- Closes a stop button's housing round a padded hip belt, from the wearer's side.
- The housing's open face is 140 x 44 mm. It has four 2.4 mm pilot holes, 10 mm deep, at 65.5 mm along and 14 mm across from its middle.
- Between them the belt's foam, 120 mm wide and 14 mm thick, is squeezed to 10 mm when the screws are tight.
- Screws: countersunk, self-cutting, 3 x 12 mm.
- This side lies against the hip, so nothing may stick out.
- It comes off when the button is moved to another belt. Two a year.

A plain plate is enough here. It has the outline of the housing, 140 x 44 mm, with its corners rounded by 2 mm since they lie against the body. The edges all round the face toward the hip have a 1 mm chamfer, as square ones would press and chafe there; 0.5 mm of flat remains between it and the countersinks.

The thickness of 4 mm follows from the screws. The 90° heads sink fully into it, so the side toward the hip stays flat. Of the screw's 12 mm, 8 mm are left for the housing, whose pilot holes are 10 mm deep: the tip doesn't touch the bottom before the plate is tight. The plate spans the belt between two pairs of screws and has only the foam to press.

PLA will do, as the part is neither warm nor heavily loaded. It prints flat, countersinks upward, so the cones need no support and the beads lie in the plane in which the plate bends.

CAD program (CadQuery, mm):

```python
"""Stop back."""

import cadquery as cq

M3_CLEAR = 3.4
SINK_D = 6
BELT_W = 120
STOP_BOX = (BELT_W + 20, 44)
STOP_BACK_T = 4
STOP_BACK_BEVEL = 1  # round the face toward the hip
STOP_SCREWS = [(u * (BELT_W / 2 + 5.5), v * 14) for u in (-1, 1) for v in (-1, 1)]

result = (
    cq.Workplane("XY", origin=(0, 0, -STOP_BACK_T))
    .box(*STOP_BOX, STOP_BACK_T, centered=(True, True, False))
    .edges("|Z")
    .fillet(2)
    .faces("<Z")
    .edges()
    .chamfer(STOP_BACK_BEVEL)
    .faces("<Z")
    .workplane(origin=(0, 0, -STOP_BACK_T))
    .pushPoints(STOP_SCREWS)
    .cskHole(M3_CLEAR, SINK_D, 90)
)
```
